A 200 W servo motor drives a toothed belt in a robot's elbow. This part carries the motor and lets a fitter set the belt's tension by about 2 mm either way.

Motor: 60 mm square flange, 50 mm spigot 2.5 high, four M4 clearance holes on a 70 circle at 45°. The flange is 7 thick, and the screws come from the motor's side.

Housing: a milled seat 67 wide along the belt and 90 high, centred on the motor shaft, with 10 mm corners. The motor hangs through a window in it, 67 x 64. Four M5 threads lie at ±20 along the belt and ±38 across it.

The pulley's rim starts 6.5 mm above the seat. Belt pull stays under 200 N. Closed, dry room; 400 a year.

The motor can't be screwed from the belt side, where the pulley is, so the plate itself must hold the M4 threads. In 4.76 mm mild steel they get nearly seven turns. That thickness also stays 1.7 mm below the pulley's rim.

It is laser cut 62 x 89. In the 67 x 90 seat it has 2.5 mm to each side along the belt and half a millimetre above and below, so it slides straight when the belt is tightened.

The four M5 holes are slots with 4 mm of travel along the belt, ±2 from the middle. Washers bridge them, and friction under four M5 screws holds far more than 200 N.

The middle hole is 50.3 and centres the motor's spigot. The threads are tapped in a jig after cutting. Zinc plating is enough in a dry room and keeps the sliding faces clean.

CAD program (build123d, mm):

```python
"""J4 motor plate."""

import math
from collections import namedtuple
from build123d import *

ELBOW_Z = 210  # J3 to the J4 line
LEAD = 0.5  # lead-in chamfer
PITCH = {3: 0.5, 4: 0.7, 5: 0.8, 6: 1, 8: 1.25, 10: 1.5, 12: 1.75, 16: 2}
CLEAR = {3: 3.4, 4: 4.5, 5: 5.5, 6: 6.6, 8: 9, 10: 11, 12: 13.5, 16: 18}
POINT = math.tan(math.radians(20))  # 140 degree drill point
PLATE = 4.76
WAYS = {"+X": (1, 0, 0), "-X": (-1, 0, 0), "+Y": (0, 1, 0), "-Y": (0, -1, 0), "+Z": (0, 0, 1), "-Z": (0, 0, -1)}


def facing(way, at=(0, 0, 0)):
    """The plane through a point that looks the given way."""
    return Plane(origin=at, x_dir=(0, 1, 0) if way[1] == "X" else (1, 0, 0), z_dir=WAYS[way])


def spot(axis, u, v, height):
    """A point from its two coordinates across an axis and its height along it."""
    return {"X": (height, u, v), "Y": (u, height, v), "Z": (u, v, height)}[axis[-1]]


def polar(r, angle, centre=(0, 0)):
    return centre[0] + r * math.cos(math.radians(angle)), centre[1] + r * math.sin(math.radians(angle))


def circle(pcd, count, start=0, centre=(0, 0)):
    """A bolt circle."""
    return [polar(pcd / 2, start + 360 * k / count, centre) for k in range(count)]


def corners(w, h, centre=(0, 0)):
    return [(centre[0] + a * w / 2, centre[1] + b * h / 2) for a, b in ((-1, -1), (1, -1), (1, 1), (-1, 1))]


def oblong(u0, u1, v0, v1, r):
    """The outline of a rectangle with round corners."""
    return [(u0, v0, r), (u1, v0, r), (u1, v1, r), (u0, v1, r)]


def bends(outline, inset=0):
    """An outline of (u, v, radius) corners, counter-clockwise, moved in by inset: for each corner its first, middle and last point and its signed radius."""
    out = []
    for before, here, after in zip(outline[-1:] + outline[:-1], outline, outline[1:] + outline[:1]):
        p = Vector(*here[:2])
        a, b = (p - Vector(*before[:2])).normalized(), (Vector(*after[:2]) - p).normalized()
        turn = math.atan2(a.cross(b).Z, a.dot(b))
        left = Vector(-a.Y - b.Y, a.X + b.X).normalized()
        p += left * (inset / math.cos(turn / 2))
        r = here[2] if len(here) > 2 else 0
        r = max(r - math.copysign(1, turn) * inset, 0) if r else 0
        reach = r * abs(math.tan(turn / 2))
        crown = p + left * math.copysign(r / math.cos(turn / 2) - r, turn)
        out.append((*((q.X, q.Y) for q in (p - a * reach, crown, p + b * reach)), math.copysign(r, turn)))
    return out


def contour(outline, axis="Z", height=0, inset=0):
    """The outline as a wire across an axis."""
    parts, edges = bends(outline, inset), []
    for (*arc, r), following in zip(parts, parts[1:] + parts[:1]):
        if r:
            edges.append(Edge.make_three_point_arc(*(spot(axis, *p, height) for p in arc)))
        if math.dist(arc[2], following[0]) > 1e-6:
            edges.append(Edge.make_line(spot(axis, *arc[2], height), spot(axis, *following[0], height)))
    return Wire(edges)


def slab(outline, axis, low, high, inset=0):
    """The outline drawn straight along an axis."""
    return Solid.extrude(Face(contour(outline, axis, low, inset)), Vector(spot(axis, 0, 0, high - low)))


def section_of(profile):
    """Half a round piece from (diameter, height, radius) corners; a negative radius is a chamfer."""
    points = []
    for before, (d, z, *edge), after in zip(profile[-1:] + profile[:-1], profile, profile[1:] + profile[:1]):
        p = Vector(d / 2, z)
        if edge and edge[0] < 0:
            points += [tuple(p - (Vector(q[0] / 2, q[1]) - p).normalized() * edge[0])[:2] for q in (before, after)]
        else:
            points.append((p.X, p.Y, *edge))
    return Face(contour(points, "Y"))


def turned(profile, axis="Z", centre=(0, 0)):
    """A round body about an axis; heights are measured along that axis."""
    return facing("+" + axis, spot(axis, *centre, 0)) * Solid.revolve(section_of(profile), 360, Axis.Z)


Cut = namedtuple("Cut", "name kind way level places d depth more")


def tap(name, way, level, places, m, depth, pitch=None, deep=None):
    """Threads depth deep, drilled three pitches deeper."""
    pitch = pitch or PITCH[m]
    return Cut(name, "tap", way, level, list(places), m, depth, {"pitch": pitch, "drill": round(m - pitch + 0.01, 1), "deep": deep or depth + 3 * pitch})


def removed(cuts):
    """The metal that the features take away."""
    out = []
    for c in cuts:
        axis, up = c.way[1], 1 if c.way[0] == "+" else -1
        if c.kind in ("face", "pocket"):
            shape = corners(*c.d, c.places[0]) if c.kind == "face" else c.d
            out.append(slab(shape, axis, *sorted((c.level, c.level + up * c.depth))))
            continue
        if c.kind == "seat":
            side = [(0, c.depth), (c.d, c.depth), (c.d, 0), (0, 0)]
        elif c.kind == "bore":
            lead = [(c.d + 2 * LEAD, 0), (c.d, -LEAD)] if c.more["fit"] else [(c.d, 0)]
            side = [(0, 0), *lead, (c.d, -c.depth), (0, -c.depth)]
        elif c.kind == "lead":
            side = [(0, 0), (c.d + 2 * c.more["wide"], 0), (c.d, -c.depth), (0, -c.depth)]
        elif c.kind == "back":
            side = [(0, 0), (c.d, 0), (c.d, -c.depth), (0, -c.depth)]
        elif c.kind == "drill":
            side = [(0, 0), (c.d, 0), (c.d, -c.depth), (0, -c.depth - c.d / 2 * POINT * (not c.more["flat"]))]
        else:
            d, deep = c.more["drill"], c.more["deep"]
            side = [(0, 0), (c.d, 0), (c.d, -c.depth), (d, -c.depth), (d, -deep), (0, -deep - d / 2 * POINT)]
        tool = turned(side)
        out += [tool.moved(facing(c.way, spot(axis, *p, c.level)).location) for p in c.places]
    return out


def machine(cuts):
    """Takes the features off the piece that is being built."""
    holes = [c for c in cuts if c.kind in ("drill", "ream", "tap") and not c.more.get("flat")]
    for some in [*([c] for c in cuts if c not in holes), holes]:
        add(removed(some), mode=Mode.SUBTRACT, clean=False)


Servo = namedtuple("Servo", "name frame length flange spigot pcd screw shaft reach end kg")
J4_MOTOR = Servo("AC servo motor 60 frame, 220 V, 200 W, 0.64 N m at 3000 rpm, 5000 at most, 1.6 A, 24 V brake, absolute encoder",
                 60, 108, 7, 50, 70, 4, 11, 23, 4, 1.3)
Belt = namedtuple("Belt", "small large teeth width")
J4_BELT = Belt(50, 90, 135, 9)
BELT_PITCH = 3


def pitch_radius(teeth):
    return teeth * BELT_PITCH / (2 * math.pi)


def span(belt):
    """The distance between the pulleys of a taut belt."""
    r1, r2, c = pitch_radius(belt.small), pitch_radius(belt.large), belt.teeth * BELT_PITCH / 2
    for _ in range(20):
        a = math.asin((r1 - r2) / c)
        c = (belt.teeth * BELT_PITCH - r1 * (math.pi + 2 * a) - r2 * (math.pi - 2 * a)) / (2 * math.cos(a))
    return c


def motor_holes(motor, centre=(0, 0), turn=0):
    return circle(motor.pcd, 4, 45 + turn, centre)


J4_MOTOR_AT = (span(J4_BELT), ELBOW_Z)
J4_PLATE_SCREWS = corners(40, 76, J4_MOTOR_AT)
Sheet = namedtuple("Sheet", "t outline holes flanges", defaults=[(), ()])
BEND_R = 9


def holes(places, d, *travel):
    return [(*p, d, *travel) for p in places]


def opening(x, y, d, travel=0):
    return oblong(x - (d + travel) / 2, x + (d + travel) / 2, y - d / 2, y + d / 2, d / 2)


def flange_edge(sheet, flange):
    """Where the flange's edge starts and ends."""
    return [Vector(*sheet.outline[(flange.corner + k) % len(sheet.outline)][:2]) for k in (0, 1)]


def pierced(outline, openings):
    return Face(contour(outline), [contour(opening(*h)) if len(h) > 3 else Wire.make_circle(h[2] / 2, Plane(origin=(h[0], h[1], 0))) for h in openings])


def folded(sheet):
    """Adds a sheet with its flanges to the piece that is being built."""
    extrude(pierced(sheet.outline, sheet.holes), sheet.t, dir=(0, 0, 1))
    for flange in sheet.flanges:
        a, b = flange_edge(sheet, flange)
        along, width, rise = (b - a).normalized(), (b - a).length, sheet.t + BEND_R
        out = Vector(along.Y, -along.X)
        revolve(Face(Wire.make_polygon([a, b, b + Vector(0, 0, sheet.t), a + Vector(0, 0, sheet.t)])), Axis(a + Vector(0, 0, rise), -along), 90)
        leg = pierced([(0, 0), (width, 0), (width, flange.length, flange.r), (0, flange.length, flange.r)], flange.holes)
        extrude(Plane(origin=a + out * rise + Vector(0, 0, rise), x_dir=along, z_dir=out) * leg, sheet.t, dir=-out)


def tapped(name, t, places, m):
    """Threads right through a plate."""
    return tap(name, "+Z", t, places, m, t + 2 * PITCH[m])


TENSION = 4
J4_MOTOR_PLATE = Sheet(PLATE, oblong(-31, 31, -44.5, 44.5, 9.5),
                       [(0, 0, J4_MOTOR.spigot + 0.3), *holes([(y - J4_MOTOR_AT[0], z - ELBOW_Z) for y, z in J4_PLATE_SCREWS], CLEAR[5], TENSION)])
J4_MOTOR_PLATE_CUTS = [tapped("motor screws", PLATE, motor_holes(J4_MOTOR), J4_MOTOR.screw)]
sheet = J4_MOTOR_PLATE
cuts = J4_MOTOR_PLATE_CUTS

with BuildPart() as piece:
    folded(sheet)
    if cuts:
        machine(cuts)

result = piece.part
```
